A walk-behind glass lifter has two upright lengthwise members in its chassis, 104 mm apart, with the lift ram's foot between them; design one. Measure x forward from the front axle and z up from the ground. The ram's 40 mm pin sits at x -1025, z 190, and puts up to 45 kN, nearly vertical, into each member. The floor's top is at z 126. Behind is a bulkhead leaning back 15°, its front face at x -1099 on the floor; in front, a cross plate at x -122. Equipment shelves rest at z 400 from x -1150 to -700, with M6 screws at x -1120 and -790. A power pack rests at z 270 from x -612 to -388, with M6 screws at x -600 and -400. A battery cable crosses in a 40 mm grommet at x -740, z 360. Sideways there is 18 mm of room. We need 400 a year.

The main loads on this member lie in one plane, so it is a flat plate: 12 mm S355, laser-cut. At the pin, 45 kN on 40 × 12 mm is 94 MPa of bearing pressure, comfortable for this steel, and 44 mm of plate remains under the finished hole. The hole is reamed in line with its twin's after welding, because the welds would pull two finished holes out of line. So the laser cuts it at 38 mm, and the program draws it so: that leaves the reamer 1 mm a side, where a hole cut at the finished 40 mm would leave it nothing to true up.

The top edge follows what stands on it: z 400 under the shelves, then a sloping step down to z 270 for the power pack, with a 30 mm radius in the inner corner, where the section changes. The units screw straight into the edge, in M6 holes 18 mm deep; 12 mm of plate leaves 3 mm on each side of the thread, and no brackets are needed. The rear edge is cut to the bulkhead's 15°, so it closes without a gap for welding. A 40 mm hole takes the cable's grommet.

The part in CadQuery (millimetres):

```python
"""Keel, drawn flat: x forward from the front axle, y up from the ground (the brief's z), the plate's thickness along z."""

from math import cos, radians, tan
import cadquery as cq

PLATE = 12
SKIN = 6
FLOOR_Z = 120
DECK_Z = FLOOR_Z + SKIN
HEEL_X, LEAN = -1110, 15  # the bulkhead's back: its foot, and how far it leans toward the tail
KEEL_Y, KEEL_HIGH, KEEL_LOW, KEEL_STEP, KEEL_END = 52, 400, 270, (-690, -640), -122
KEEL_DUCT = (-740, 360, 40)  # x, z, diameter
SHELF_SCREW_XS = (-1120, -790)
PACK_X, PACK_SPAN = -500, 200
PACK_SCREWS = [(PACK_X + t * PACK_SPAN / 2, s * (KEEL_Y + PLATE / 2)) for t in (-1, 1) for s in (-1, 1)]
LIFT_FOOT = (-1025, 190)
MAIN_PIN = 40
REAMING = 2  # left in the pin's hole, on the diameter; it is reamed to the pin's size after welding


def lean_x(z, ahead=0):
    """x of the bulkhead's back at the height z, or of a parallel plane ahead of it."""
    return HEEL_X - (z - FLOOR_Z) * tan(radians(LEAN)) + ahead / cos(radians(LEAN))


def blind_hole(d, mouth, depth):
    """A tapped hole that ends in the point of its drill."""
    return (
        cq.Workplane("XY", origin=mouth)
        .polyline([(0, 0), (d / 2, 0), (d / 2, -depth), (0.42 * d, -depth), (0, -depth - 0.25 * d)])
        .close()
        .revolve(360, (0, 0, 0), (0, 1, 0))
    )


def make_keel():
    keel = (
        cq.Workplane("XY")
        .polyline([
            (lean_x(DECK_Z, PLATE), DECK_Z),
            (KEEL_END, DECK_Z),
            (KEEL_END, KEEL_LOW),
            (KEEL_STEP[1], KEEL_LOW),
            (KEEL_STEP[0], KEEL_HIGH),
            (lean_x(KEEL_HIGH, PLATE), KEEL_HIGH),
        ])
        .close()
        .extrude(PLATE)
    )
    for x, y, r in ((KEEL_STEP[1], KEEL_LOW, 30), (KEEL_STEP[0], KEEL_HIGH, 10)):
        keel = keel.edges("|Z").edges(cq.selectors.NearestToPointSelector((x, y, PLATE / 2))).fillet(r)
    keel = (
        keel.faces(">Z").workplane(origin=(0, 0, PLATE))
        .pushPoints([LIFT_FOOT]).hole(MAIN_PIN - REAMING)
        .faces(">Z").workplane(origin=(0, 0, PLATE))
        .pushPoints([KEEL_DUCT[:2]]).hole(KEEL_DUCT[2])
    )
    for x in SHELF_SCREW_XS:
        keel = keel.cut(blind_hole(6, (x, KEEL_HIGH, PLATE / 2), 18))
    for x, _ in PACK_SCREWS[::2]:
        keel = keel.cut(blind_hole(6, (x, KEEL_LOW, PLATE / 2), 18))
    return keel


result = make_keel()
```
